In a two-speed capstan gearbox, this shaft takes torque from a sliding gear unit and drives the output wheel, turning 3.85 times for each turn of the wheel. Measured along z from the drum's lower edge, it runs in an NJ204 (20 x 47 x 14, from 7) and a 6202 (15 x 35 x 11, from 109). The output wheel has 50 teeth, module 2, shift -0.35, lies 63 mm away and spans z = 23 to 47. The gear unit has a 20 mm bore and is 26.5 mm long; it slides from 48 to 74.5 in slow to 70 to 96.5 in fast on a 6 x 6 x 45 feather key, and needs a stop at each end. Torque reaches 151 N m at stall. It runs in grease. Yearly need: 2,000.

The ratio gives a 13-tooth pinion of module 2, shifted +0.35. Its root is only 22.4 mm across, so a separate pinion on a 20 mm shaft would have only 1.2 mm under its teeth. Pinion and shaft are therefore one piece of 16MnCr5, hobbed, case hardened and ground.

The pinion runs from z = 22 to 48, 1 mm past the wheel on each side. Its rear face is also the slow stop. A circlip groove at 96.5 gives the fast stop.

The collar between the NJ204 and the pinion, z = 21 to 22, is 25 mm across, 2.5 mm above the journal. The bearing's inner ring has a corner rounded by at least 1 mm, so on a 22 mm collar, only 1 mm above the journal, its face would find no seat. The 25 mm collar stands above the pinion's root, so the tooth gaps are hobbed on through it, and the ring bears on the 13 lands between them.

The slide is 19.96 mm, free in the unit's 20 mm bore. The keyway is 3.5 mm deep and runs from 49 to 94, under the unit at both ends of its travel. It starts 1 mm behind the pinion, so two notches fall together there. That is the shaft's weak place, and an endurance test must prove it.

The part in FreeCAD (millimetres):

```python
"""Countershaft."""

import FreeCAD as App
import Part
from FreeCAD import Vector
from math import acos, atan2, cos, degrees, radians, sin, tan


def polar(r, angle):
    return Vector(r * cos(radians(angle)), r * sin(radians(angle)), 0)


def heading(a, b):
    return degrees(atan2(b[1] - a[1], b[0] - a[0]))


JOURNAL = 0.01
FINAL_PINION = (2, 13, 0.35)
BACKLASH = 0.08  # off each gear's teeth
OUT = (0, 0)
B202, B204 = (15, 35, 11), (20, 47, 14)  # ISO 15 bearings, ball or roller
J15, J20 = (size[0] + JOURNAL for size in (B202, B204))
FEATHER_KEY = (6, 6, 45, 3.5, 20, 71.5)
CLIP20 = (19, 1.2, 2.6, 4)
FRONT_SEAT = 7
REAR_SEAT = 109
WHEEL_FRONT = 23
SLOW_Z = 48
SLOW_FACE = 13.5
FAST_FACE = 7.5
GROOVE = 5.5
NEUTRAL = 1
TRAVEL, CLUSTER_END = SLOW_FACE + FAST_FACE + NEUTRAL, SLOW_Z + SLOW_FACE + GROOVE + FAST_FACE
FAST_END = CLUSTER_END + TRAVEL
SHAFT_BACK = REAR_SEAT + B202[2]
Z_AXIS = Vector(0, 0, 1)


def turned(*outline):
    """A body of revolution about z through corners (r, z)."""
    corners = [Vector(r, 0, z) for r, z in outline]
    return Part.Face(Part.makePolygon(corners + corners[:1])).revolve(Vector(), Z_AXIS, 360)


def stepped(start, *steps, lead=0.5):
    """Corners (r, z) of a shaft of steps (diameter, to z), its ends chamfered by lead."""
    outline = [(0, start)]
    for k, (d, end) in enumerate(steps):
        front, back = lead * (k == 0), lead * (k == len(steps) - 1)
        outline += dict.fromkeys([(d / 2 - front, start), (d / 2, start + front), (d / 2, end - back), (d / 2 - back, end)])
        start = end
    return [*outline, (0, start)]


def tip_d(gear):
    return gear[0] * (gear[1] + 2 + 2 * gear[2])


def root_r(gear):
    return tip_d(gear) / 2 - 2.25 * gear[0]


def tangent_arc(edge, end):
    """An arc that runs on smoothly from the end of an edge to a point."""
    start = edge.valueAt(edge.LastParameter)
    chord = end - start
    bisector = edge.tangentAt(edge.LastParameter) + chord / chord.Length
    middle = start + bisector * (chord.Length / bisector.Length ** 2)
    return Part.Arc(start, middle, end).toShape()


def tooth_gap(gear, start, end):
    """One 20 degree involute gap that the hob cuts from a blank, centred on +x."""
    m, teeth, shift = gear
    base, root, tip = m * teeth / 2 * cos(radians(20)), root_r(gear), tip_d(gear) / 2 + 0.1
    involute = lambda a: degrees(tan(a) - a)
    half = 90 / teeth - degrees((2 * shift * m * tan(radians(20)) - BACKLASH) / (m * teeth)) - involute(radians(20))
    low = max(base, root + 0.4 * m)
    flank = [polar(r, half + involute(acos(base / r))) for r in (low, (low + tip) / 2, tip)]
    foot = polar(root, heading(OUT, flank[0]) - degrees(0.3 * m / root))
    outer, inner = Vector(tip + 1, 0, 0), Vector(foot.x, 0, 0)
    side = Part.Arc(flank[2], flank[1], flank[0]).toShape()
    outline = Part.Wire([
        Part.makeLine(outer, flank[2]),
        side,
        tangent_arc(side, foot),
        Part.makeLine(foot, inner),
        Part.makeLine(inner, outer),
    ])
    body = Part.Face(outline).extrude(Vector(0, 0, end - start))
    body = body.fuse(body.mirror(Vector(), Vector(0, 1, 0))).removeSplitter()
    return body.translated(Vector(0, 0, start))


def key_seat(key):
    """The floor of a key's seat, on the +x side of its shaft."""
    return Vector(key[4] / 2 - key[3], 0, key[5])


def shaft_keyway(key):
    seat = key_seat(key)
    r, reach = key[0] / 2, key[2] / 2
    straight = reach - r
    a, b, c, d, top, bottom = (
        seat + Vector(0, y, z)
        for y, z in ((r, -straight), (r, straight), (-r, straight), (-r, -straight), (0, reach), (0, -reach))
    )
    outline = Part.Wire([
        Part.makeLine(a, b),
        Part.Arc(b, top, c).toShape(),
        Part.makeLine(c, d),
        Part.Arc(d, bottom, a).toShape(),
    ])
    return Part.Face(outline).extrude(Vector(key[1], 0, 0))


SLIDE_D = FEATHER_KEY[4] - 0.04
COUNTERSHAFT = stepped(FRONT_SEAT, (J20, FRONT_SEAT + B204[2]), (25, WHEEL_FRONT - 1), (tip_d(FINAL_PINION), SLOW_Z),
                       (SLIDE_D, REAR_SEAT), (J15, SHAFT_BACK))


def clip_groove(clip, z):
    base, width = Vector(0, 0, z), clip[1] + 0.1
    return Part.makeCylinder(20, width, base).cut(Part.makeCylinder(clip[0] / 2, width, base))


shaft = turned(*COUNTERSHAFT)

gap = tooth_gap(FINAL_PINION, FRONT_SEAT + B204[2], SLOW_Z)  # on through the collar, which stands above the root
teeth = FINAL_PINION[1]
for k in range(teeth):
    shaft = shaft.cut(gap.rotated(Vector(), Z_AXIS, (k + 0.5) * 360 / teeth))

shaft = shaft.cut(clip_groove(CLIP20, FAST_END)).cut(shaft_keyway(FEATHER_KEY))

result = shaft.removeSplitter()
Part.show(result)
```
